- What it does: holds a helium vessel to a lander's frame. Four per vessel, two vessels, 8 a year.
- Vessel: grade 2 titanium sphere, outside radius 200 mm, 8 mm wall, at 130 bar. Nothing may be drilled into it.
- Bolting points, from the sphere's centre: 140 mm to either side, 150 mm below, on a face 169 mm out along x and square to x.
- Each face takes one M8 screw along x and a shim 26 mm across. The frame's lug starts 3 mm beyond.
- Load: 25 kg of vessel at 60 m/s². Assume that two of the four carry it, 0.75 kN each.
- The four faces must be true to the frame after all welding is done.

The vessel can't be drilled, so the foot is welded on and is of the same grade 2 titanium. It stands on the sphere along a radius, which makes its hollow underside a plain turned shape.

The bolting face looks 52° away from that radius. I end the cone in a ball of 17 mm radius: a flat can then be milled across it at any angle. It is cut 9 mm from the ball's centre and leaves a face about 29 mm wide under the 26 mm shim. Milling and tapping wait until the feet are welded on, so welding can't spoil their position.

0.75 kN at 60 mm above the shell is 45 N m. A base 90 mm wide turns that into a push and pull of about 0.5 kN, well spread on an 8 mm wall. The rim is 7 mm thick for the weld, and a 30 mm pocket lightens the middle. The M8 thread is 14 mm deep.

The weld round the rim closes the pocket. Without a vent, the gas inside heats up and blows out through the last of the weld, and argon can't reach the back of the titanium. So a 3 mm hole runs from the cone's side into the pocket, square to the cone's axis and 8 mm below the pocket's roof, on the side away from the bolting face. It is drilled before the foot is welded on. A thin tube feeds argon in through it, and gas leaves round the tube. The hole is taped over while the face is milled and tapped, to keep coolant out. After that it stays open, so the pocket also empties in space.

CAD program (FreeCAD, mm):

```python
"""Vessel foot. The origin is on the foot's axis, 200.1 mm from the sphere's centre, and z points away from the sphere along the radius.
The bolting face looks along the brief's x, which here leans 52 degrees from z toward x."""

import math
import FreeCAD as App
import Part
from FreeCAD import Vector

SEAM = 0.1  # fit-up gap between the foot and the sphere it is welded to
PITCH = {2: 0.4, 2.5: 0.45, 3: 0.5, 4: 0.7, 5: 0.8, 6: 1.0, 8: 1.25, 10: 1.5, 12: 1.75, 16: 2.0}
POST_RIM = 7
GAS_R = 200
FOOT_AT = (160, 140, -150)
FOOT_D = 90
FOOT_BALL = 17
FOOT_FACE = 9
FOOT_VENT, FOOT_VENT_Z = 3, 8  # a hole into the pocket, for argon and hot gas while the rim is welded
FOOT_L = math.dist(FOOT_AT, (0, 0, 0)) - GAS_R - SEAM
FOOT_LEAN = math.degrees(math.acos(FOOT_AT[0] / math.dist(FOOT_AT, (0, 0, 0))))


def sin(degrees):
    return math.sin(math.radians(degrees))


def cos(degrees):
    return math.cos(math.radians(degrees))


def tan(degrees):
    return math.tan(math.radians(degrees))


def on_sphere(r, sphere):
    """Where a ring of radius r meets a sphere whose crown is at z = 0."""
    return Vector(r, 0, math.sqrt(sphere**2 - r**2) - sphere)


def seat(hole, rim, sphere):
    """The hollow underside of a fitting that is welded on a sphere, from its hole to its rim."""
    return Part.Arc(on_sphere(hole / 2, sphere), on_sphere((hole + rim) / 4, sphere), on_sphere(rim / 2, sphere)).toShape()


def tapped(d, depth):
    """A blind tapped hole down from z = 0, drilled two pitches deeper."""
    core, end = (d - PITCH[d]) / 2, depth + 2 * PITCH[d]
    points = [(0, 0), (0, -end - core / tan(70)), (core, -end), (core, -depth), (d / 2, -depth), (d / 2, 0), (0, 0)]
    profile = Part.Face(Part.makePolygon([Vector(x, 0, z) for x, z in points]))
    return profile.revolve(Vector(0, 0, 0), Vector(0, 0, 1), 360)


def cone_post(base, sphere, length, ball, hole):
    """Half section of a cone that stands on a sphere and ends in a ball whose centre is at z = length."""
    foot_edge = on_sphere(base / 2, sphere)
    rim = foot_edge.z + POST_RIM
    touch = math.degrees(math.acos(ball / math.hypot(base / 2, length - rim)) - math.atan2(length - rim, base / 2))
    middle = (touch + 90) / 2
    pocket = Vector(0, 0, hole[1])
    shoulder = Vector(base / 2, 0, rim)
    tangent = Vector(ball * cos(touch), 0, length + ball * sin(touch))
    top = Vector(0, 0, length + ball)
    return Part.Face(Part.Wire([
        Part.makeLine(pocket, Vector(hole[0] / 2, 0, hole[1])),
        Part.makeLine(Vector(hole[0] / 2, 0, hole[1]), on_sphere(hole[0] / 2, sphere)),
        seat(hole[0], base, sphere),
        Part.makeLine(foot_edge, shoulder),
        Part.makeLine(shoulder, tangent),
        Part.Arc(tangent, Vector(ball * cos(middle), 0, length + ball * sin(middle)), top).toShape(),
        Part.makeLine(top, pocket),
    ]))


side = App.Placement(Vector(0, 0, FOOT_L), App.Rotation(Vector(0, 1, 0), FOOT_LEAN)) * App.Placement(Vector(0, 0, FOOT_FACE), App.Rotation())

foot = cone_post(FOOT_D, GAS_R, FOOT_L, FOOT_BALL, (30, 16)).revolve(Vector(0, 0, 0), Vector(0, 0, 1), 360)
beyond = Part.makeBox(2 * FOOT_D, 2 * FOOT_D, FOOT_D, Vector(-FOOT_D, -FOOT_D, 0))
foot = foot.cut(beyond.transformed(side.toMatrix()))
foot = foot.cut(tapped(8, 14).transformed(side.toMatrix()))
foot = foot.cut(Part.makeCylinder(FOOT_VENT / 2, FOOT_D / 2, Vector(0, 0, FOOT_VENT_Z), Vector(-1, 0, 0)))  # away from the bolting face

result = foot
Part.show(result)
```
